Please design the housing that closes the front and right of a steam autoclave and holds its removable panels. It bears no pressure load but gets wet. Heights from the floor; x (right) and y (rear) from the centre.

- Base: 488 mm square, heights 62 to 102; its front left corner is cut away over the full height, in to x = −238 and back to y = −218, as room for a return.
- Top: underside at 869, lips 490.8 mm apart.
- M4 screws: left panel (outer face x = −245) at y = −231 and back cover at x = 231, heights 130, 470 and 810; top at x = 231, height 857, rear.
- Right wall, (y, height): G1/2 drain tap with 48 mm flange, screwed into the vessel, (0, 170); G1/2 exhaust (185, 155); M25 gland (−210, 175); breaker nose 36 by 44 (−116, 196), M3 screws 28 above and below.
- Front: control pod 132 by 304 at x = 158, height 670, cables behind.

Warm air leaves high on the right. 1,500 a year.

One sheet of 1 mm 304 makes the front, the right wall and a 25 mm return at each free end, so the front right corner has no seam. It is punched flat on a turret press, which also forms the louvres, and then folded.

The returns carry the panel screws. A 1 mm sheet holds barely one and a half turns of M4, so seven clinch nuts go in. The left return is stepped in by 1 mm, and the left panel then lies over it with its outer face at x = −245.

The tap screws into the vessel, whose position varies with welding. Its hole is therefore 28 mm, 3.5 mm clear of the thread, and the 48 mm flange still covers it. Sixteen louvres let the warm air out; they open downward, so spills run past them. The cable opening of 96 by 44 mm lies wholly behind the pod. The walls end at 868, 1 mm under the top.

The part in build123d (millimetres):

```python
"""Cabinet."""

from build123d import *

CAB, SKIRT_Z, TOP_Z, SHEET = 490, 60, 870, 1
WALL = CAB / 2
RETURN = 25
LOUVRE_L, LOUVRE_W, LOUVRE_H = 78, 11, 4
LOUVRE_Y, LOUVRE_Z, LOUVRE_PITCH, LOUVRES = 133, 781, 16, 8
CLINCH = 5.4
COVER_X = WALL - 14
COVER_ZS = (130, 470, 810)
TOP_SCREW_Z = TOP_Z - 13
DRAIN_Z = 170
EXHAUST_Y = 185
EXHAUST_Z = 155
BREAKER_Y, BREAKER_Z, BREAKER_NOSE, BREAKER_HOLES = -116, 196, (36, 44), 56
GLAND_Y = -210
GLAND_Z = 175
GLAND_D = 25
POD_X = 158
POD_Z = 670
PLUG_Y, HATCH = -6, (96, 44)  # opening behind the pod
CUT = Mode.SUBTRACT


def strip(points, t, inside=None):
    """The section of a sheet along its middle line; bends have one thickness inside, if not said."""
    with BuildSketch() as section:
        with BuildLine():
            FilletPolyline(*points, radius=(inside or t) + t / 2)
        trace(line_width=t)
    return section.sketch


RIGHT = Plane((WALL, 0, 0), x_dir=(0, 1, 0), z_dir=(1, 0, 0))  # x is the product's y, y its z
LEFT = Plane((-WALL, 0, 0), x_dir=(0, -1, 0), z_dir=(-1, 0, 0))
BACK = Plane((0, WALL, 0), x_dir=(-1, 0, 0), z_dir=(0, 1, 0))
FRONT = Plane((0, -WALL, 0), x_dir=(1, 0, 0), z_dir=(0, -1, 0))
LOUVRE_PLACES = [(s * LOUVRE_Y, LOUVRE_Z - k * LOUVRE_PITCH) for s in (-1, 1) for k in range(LOUVRES)]
RIGHT_HOLES = [(0, DRAIN_Z, 28), (EXHAUST_Y, EXHAUST_Z, 22), (GLAND_Y, GLAND_Z, GLAND_D + 0.5),
               *[(BREAKER_Y, BREAKER_Z + s * BREAKER_HOLES / 2, 3.4) for s in (-1, 1)]]
BREAKER_WINDOW = (BREAKER_NOSE[0] + 1, BREAKER_NOSE[1] + 1)
COVER_SCREWS = [(s * COVER_X, z) for s in (-1, 1) for z in COVER_ZS]
TOP_SCREWS_BACK = [(s * COVER_X, TOP_SCREW_Z) for s in (-1, 1)]
SIDE_SCREWS = [(COVER_X, z) for z in COVER_ZS]
CABINET_TOP = TOP_Z - 2 * SHEET


def pierce(plane, places, d):
    with Locations(plane), Locations(*places):
        Cylinder(d / 2, 4 * SHEET, mode=CUT)


m = WALL - SHEET / 2
with BuildPart() as hood:
    with BuildSketch(Plane.YZ):
        Polygon((-LOUVRE_W / 2, 0), (LOUVRE_W / 2, 0), (-LOUVRE_W / 2, LOUVRE_H), align=None)
    extrude(amount=LOUVRE_L / 2, both=True)
    with BuildSketch(Plane.XZ):
        Trapezoid(LOUVRE_L, LOUVRE_H, 45, align=(Align.CENTER, Align.MIN))
    extrude(amount=LOUVRE_W, both=True, mode=Mode.INTERSECT)
with BuildPart() as part:
    with BuildSketch(Plane.XY.offset(SKIRT_Z)):
        add(strip([(SHEET - m, RETURN - WALL), (SHEET - m, -m), (m, -m), (m, m), (WALL - RETURN, m)], SHEET))
    extrude(amount=CABINET_TOP - SKIRT_Z)
    with Locations(RIGHT), Locations(*LOUVRE_PLACES):
        add(hood.part)
        add(Pos(0, 0, -SHEET) * hood.part, mode=CUT)
    for y, z, d in RIGHT_HOLES:
        pierce(RIGHT, [(y, z)], d)
    with Locations(RIGHT), Locations((BREAKER_Y, BREAKER_Z)):
        Box(*BREAKER_WINDOW, 4 * SHEET, mode=CUT)
    with Locations(FRONT), Locations((POD_X, POD_Z + PLUG_Y)):
        Box(*HATCH, 4 * SHEET, mode=CUT)
    pierce(LEFT, SIDE_SCREWS, CLINCH)
    pierce(BACK, COVER_SCREWS + TOP_SCREWS_BACK, CLINCH)

result = part.part
```
